- Needed: 1,200 a year, to close the rear of a robot's elbow and keep coolant mist off a motor.
- Datum: the elbow's swing axis (y) at mid-width; x to the rear, z up.
- It meets a flat casting edge at x 37. That outline is 110 mm wide, runs from about z -49 to 81, and has its upper corners cut off between y ±55, z 56 and y ±28, z 79.
- Four M4 threads in that edge at y ±44, z 12 and z -37.
- A foam seal, 1.2 mm thick when free, lies between and must end at 0.8 mm, however hard the screws are tightened.
- Inside: a motor 60 mm square, centred at z -5, reaching x 85.
- Outside: the elbow swings in a fork whose cheeks are 114 mm apart and whose floor is 116 mm from the axis.
- No load but knocks and cleaning. It is taken off for service.

The cover carries nothing, but it must seal and come off often. I mould it in ABS with a 2.5 mm wall; 1,200 a year pays for a mould.

It continues the casting's outline and narrows toward the back, so it leaves the mould in one straight pull along x. It ends at x 95, which leaves about 7 mm behind the motor and stays inside the fork's floor. The rear edges are rounded.

Each screw sits in a 9 mm well with a 2.2 mm floor. Through a 7.1 mm hole in that floor goes a flanged steel sleeve, which lands on the casting: 7 mm outside, 4.5 mm bore, 3.0 mm long (2.2 + 0.8) under a flange 8.6 mm across and 0.8 mm thick, on which the screw's head sits. The screw thus clamps metal against metal, and the flange holds the floor where the foam is 0.8 mm thick. Without the sleeves a hard turn of the key would crush the seal at the screws and bow the rim between them.

Collars moulded under the floor would save four loose parts, but they do not withstand a hard turn either. At 2 N m an M4 screw pulls with about 2.5 kN; on a 7 mm collar's 23 mm² that is 110 MPa, and ABS yields at about 40, so the collar would crush and the foam go below 0.8 mm. The sleeve has the same 23 mm², but mild steel yields at about 235 MPa.

The head sits 3.8 mm off the casting, so an M4 x 10 screw has 6.2 mm in the thread. The sleeves come out with the screws at service and must go back with them: a 7 mm head alone would slip through the hole.

CAD program (build123d, mm):

```python
"""Elbow cover."""

import math
from collections import namedtuple
from functools import cache
from build123d import *

DRAFT = math.tan(math.radians(1.2))
COVER_WALL = 2.5
SEAM = 0.8
BOSS_D = 13
SINK_D = 9
SINK_FLOOR = 2.2
SLEEVE_HOLE_D = 7.1  # for a flanged steel sleeve, 7 outside, that stands on the casting and takes the screw's pull
ELBOW_SEAM = 37
ELBOW_REAR = 95
ELBOW_R = 48
ELBOW_ROWS = [(-50, 50, 95, 21, 29), (-20, 54, 93, 24, 29), (10, 55, 88, 26, 27), (37, 55, 80, 28, 24), (66, 53, 69, 29, 22), (98, 50, 53, 29, 21)]  # x, half width, top, half width of the top, depth of the bevel
ELBOW_SCREWS = [(-44, 12), (44, 12), (-44, -37), (44, -37)]


def tangents(arcs):
    """For each arc (u, v, radius), the direction of the line that leaves it for the next."""
    return [math.atan2(b[1] - a[1], b[0] - a[0]) + math.asin((a[2] - b[2]) / math.dist(a[:2], b[:2])) for a, b in zip(arcs, [*arcs[1:], arcs[0]])]


def outline(arcs, inset=0):
    """A closed line of arcs (u, v, radius; negative if hollow) and their tangents, anticlockwise, drawn in by inset."""
    if len(arcs) == 1:
        return Wire.make_circle(arcs[0][2] - inset, Plane((*arcs[0][:2], 0)))
    ways, edges = tangents(arcs), []
    on = lambda arc, way: (arc[0] + (arc[2] - inset) * math.sin(way), arc[1] - (arc[2] - inset) * math.cos(way))
    for k, arc in enumerate(arcs):
        turn = (ways[k] - ways[k - 1]) % math.tau - (math.tau if arc[2] < 0 else 0)
        edges += [Edge.make_three_point_arc(on(arc, ways[k - 1]), on(arc, ways[k - 1] + turn / 2), on(arc, ways[k])),
                  Edge.make_line(on(arc, ways[k]), on(arcs[(k + 1) % len(arcs)], ways[k]))]
    return Wire(edges)


def side(y):
    """The plane at y, with x and z as its axes."""
    return Plane.XZ.offset(-y)


def across(x):
    """The plane at x, with y and z as its axes."""
    return Plane.YZ.offset(x)


def prism(plane, arcs, *steps):
    """The outline between steps along the plane's axis; a step is a place, or (place, inset)."""
    steps = [s if isinstance(s, tuple) else (s, 0) for s in steps]
    if len(steps) == 2 and steps[0][1] == steps[1][1]:
        return Solid.extrude(plane(steps[0][0]) * Face(outline(arcs, steps[0][1])), plane(steps[1][0]).origin - plane(steps[0][0]).origin)
    return Solid.make_loft([plane(at) * outline(arcs, inset) for at, inset in steps], ruled=True)


def block(x0, x1, y0, y1, z0, z1):
    return Solid.make_box(x1 - x0, y1 - y0, z1 - z0, Plane((x0, y0, z0)))


def edges_between(faces, shape):
    """The edges that part some of a shape's faces from the rest."""
    rest = {edge for face in shape.faces() if face not in faces for edge in face.edges()}
    return [edge for face in faces for edge in face.edges() if edge in rest]


def soft_section(corners, inset=0):
    """A polygon (u, v, size), anticlockwise, whose corners are blended over that size."""
    points, edges, ends = [Vector(u, v) for u, v, _ in corners], [], []
    ways = [(b - a).normalized() for a, b in zip(points, [*points[1:], points[0]])]
    inward = [Vector(-w.Y, w.X) for w in ways]
    points = [p + (inward[k - 1] + inward[k]) * (inset / (1 + inward[k - 1].dot(inward[k]))) for k, p in enumerate(points)]
    for k, p in enumerate(points):
        near = [(points[k - 1], corners[k - 1][2]), (points[(k + 1) % len(points)], corners[(k + 1) % len(points)][2])]
        ends.append([p + (q - p) * (corners[k][2] / max((q - p).length, 1.05 * (corners[k][2] + size))) for q, size in near])
    for k, p in enumerate(points):
        edges += [Edge.make_bezier(ends[k][0], p, ends[k][1]), Edge.make_line(ends[k][1], ends[(k + 1) % len(points)][0])]
    return Wire(edges)


def between(rows, x):
    """The row at x, on smooth curves through the rows."""
    k = max(0, min(len(rows) - 2, sum(r[0] <= x for r in rows) - 1))
    a, b, before, after = rows[k], rows[k + 1], rows[max(k - 1, 0)], rows[min(k + 2, len(rows) - 1)]
    h = b[0] - a[0]
    t = min((x - a[0]) / h, 1)
    return [(1 + 2 * t) * (1 - t) ** 2 * a[i] + t * t * (3 - 2 * t) * b[i] + t * (1 - t) * h * ((1 - t) * (b[i] - before[i]) / (b[0] - before[0]) - t * (after[i] - a[i]) / (after[0] - a[0])) for i in range(1, len(a))]


def elbow_section(x, inset=0):
    half, top, flat, bevel = between(ELBOW_ROWS, x)
    low = -ELBOW_R + 2 * DRAFT * max(x - ELBOW_SEAM, 0)
    right = [(half, low + 1, 9), (half, top - bevel, 7), (flat, top - 1, 9)]
    return soft_section([(0, low - 1, 12), *right, (0, top + 1, 12), *[(-y, z, s) for y, z, s in right[::-1]]], inset)


def elbow_body(inset=0):
    return Solid.make_loft([across(x) * elbow_section(x, inset) for x, *_ in ELBOW_ROWS])


@cache
def elbow_tail(inset=0):
    """The part of the elbow behind its seam."""
    with BuildPart() as tail:
        add(elbow_body(inset))
        add(prism(side, [(ELBOW_REAR - 20, -34, 20), (ELBOW_REAR - 9, 110, 8), (0, 110, 8), (0, -80, 8)], (-70, inset), (70, inset)), mode=Mode.INTERSECT)
        add(block(ELBOW_SEAM + SEAM - bool(inset), 200, -80, 80, -80, 150), mode=Mode.INTERSECT)
        fillet(edges_between([f for f in tail.faces() if f.bounding_box().min.X > ELBOW_REAR - 25], tail.part), 7 - inset)
    return tail.solid()


def turned(profile):
    """A body turned about z from its profile (radius, z)."""
    return Solid.revolve(Face(Wire.make_polygon([(r, 0, z) for r, z in profile])), 360, Axis.Z)


def end(way):
    """A plane through the origin that faces +x or -x; its y is z."""
    return Plane((0, 0, 0), x_dir=(0, way, 0), z_dir=(way, 0, 0))


Shell = namedtuple("Shell", "rim outside room")  # rim: the parting plane, its z the pull


def shell(rim, outside, room, screws):
    """A cover's outside with its screw wells, holed for their sleeves, and the room inside it less their bosses."""
    lean = math.tan(math.radians(0.8))
    well = turned([(0, -1), (SLEEVE_HOLE_D / 2, -1), (SLEEVE_HOLE_D / 2, SINK_FLOOR), (SINK_D / 2, SINK_FLOOR), (SINK_D / 2 + 70 * lean, 70), (0, 70)])
    boss = turned([(0, -2), (BOSS_D / 2 - 0.2, -2), (BOSS_D / 2 - 0.2 + 70 * lean, 70), (0, 70)])
    spots = [rim.location * Pos(*at) for at in screws]
    return Shell(rim, outside.cut(*[at * well for at in spots]).solid(), max(room.cut(*[at * boss for at in spots]).solids(), key=lambda s: s.volume))


@cache
def elbow_shell():
    return shell(end(1).offset(ELBOW_SEAM + SEAM), elbow_tail(), elbow_tail(COVER_WALL), ELBOW_SCREWS)


form = elbow_shell()

with BuildPart() as piece:
    add(form.outside)
    add(form.room, mode=Mode.SUBTRACT)

result = piece.solid()
```
